Each end of a chromatography column is closed by a cap nut, which also carries the thread for the capillary fitting. The datum is the barrel's end face; outward is positive.

- Barrel: 8 mm, with an M8 x 0.75 male thread from -0.8 to -6.4 mm, the last part of it run-out. Cover the thread, but leave a ring mark at -10 mm in view.
- Inside sits a loose pressure piece, 7.2 mm across, from -0.5 to +10.5 mm. The nut centres it and pushes on its outer face, 6.8 mm across, leaving the 4 mm cone in that face open.
- The nut may advance 0.3 mm more as the seal settles, and must meet nothing else.
- Fitting: 10-32 UNF (4.83 x 0.794 mm), at least 5 mm of thread, ending at the pressure piece.
- Tightened to 3 N m with a 12 mm spanner.
- Axial load is 2.3 kN when tightened, 4.4 kN in a pump fault, without permanent set.
- Wiped with ethanol.
- 40,000 a year.

The nut is made of cold-drawn 316L bar with a yield of at least 350 MPa. Ordinary 316L bar would carry the load in the skirt just past the barrel's thread: 4.4 kN / 45 mm² = 98 MPa. The seat on the pressure piece is smaller: 4.4 kN / 18 mm² = 244 MPa, which is 44 MPa above that bar's yield of about 200 MPa, so ordinary bar would take a permanent set. The cold-drawn bar has at least 106 MPa in hand at the seat. Any set there is still to be tested.

The nut is 22.5 mm long and 13 mm across, with four flats 12 mm apart. The skirt tapers to 9.5 mm and ends 6.5 mm behind the barrel's end, over the thread and short of the mark.

Its bore steps inward. The mouth, 8.2 mm across and 1.1 mm deep, clears the thread's run-out during take-up. The M8 thread has full depth to 7 mm, and the tap's lead runs on to 8.9 mm. A 7.25 mm bore, the tap drill's size, then centres the pressure piece with 0.025 mm a side and ends in the shoulder at 17 mm. The remaining 5.5 mm takes the 10-32 thread, with a countersunk mouth.

The port end is turned first and the flats milled while the skirt is still round to hold.

The model, in CadQuery:

```python
"""Head. The skirt's mouth at the origin, the port up."""

import cadquery as cq

TUBE_D = 8
TUBE_PITCH = 0.75
# Of cold-drawn 316L bar, yield 350 MPa or more: the shoulder bears 244 MPa on the adaptor in a pump fault
HEAD_D, HEAD_L, HEAD_AF, HEAD_CHAMFER = 13, 22.5, 12, 0.6
SKIRT_D, SKIRT_L, EDGE = 9.5, 13, 0.2
MOUTH_D, MOUTH_L = 8.2, 1.1  # clears the run-out of the tube's thread through the whole take-up
HEAD_THREAD_END, TAP_LEAD = 7, 2.5  # full thread, well past the tube's; pitches of part-cut thread beyond it
HEAD_TAP_L = HEAD_THREAD_END + TAP_LEAD * TUBE_PITCH
HEAD_BORE = TUBE_D - TUBE_PITCH  # tap drill size, which also centres the adaptor
PORT_D = 4.83
PORT_L = 5
PORT_LEAD = 0.5
PORT_MOUTH = PORT_D + PORT_LEAD
SHOULDER_Z = HEAD_L - PORT_LEAD - PORT_L


def turned(*points):
    """Half section about Z from (diameter, z) corners."""
    return cq.Workplane("XZ").polyline([(d / 2, z) for d, z in points]).close()


head = (
    turned((0, 0), (SKIRT_D - 2 * EDGE, 0), (SKIRT_D, EDGE), (HEAD_D, SKIRT_L), (HEAD_D, HEAD_L - HEAD_CHAMFER),
           (HEAD_D - 2 * HEAD_CHAMFER, HEAD_L), (0, HEAD_L))
    .revolve(360, (0, 0, 0), (0, 1, 0))
    .intersect(cq.Workplane("XY").box(HEAD_AF, HEAD_AF, HEAD_L, centered=(True, True, False)))
)
head = (
    head
    .faces("<Z").workplane().hole(MOUTH_D, MOUTH_L)
    .faces("<Z").workplane().hole(TUBE_D, HEAD_TAP_L)
    .faces("<Z").workplane().hole(HEAD_BORE, SHOULDER_Z)
    .faces(">Z").workplane().cskHole(PORT_D, PORT_MOUTH, 90)
)

result = head
```
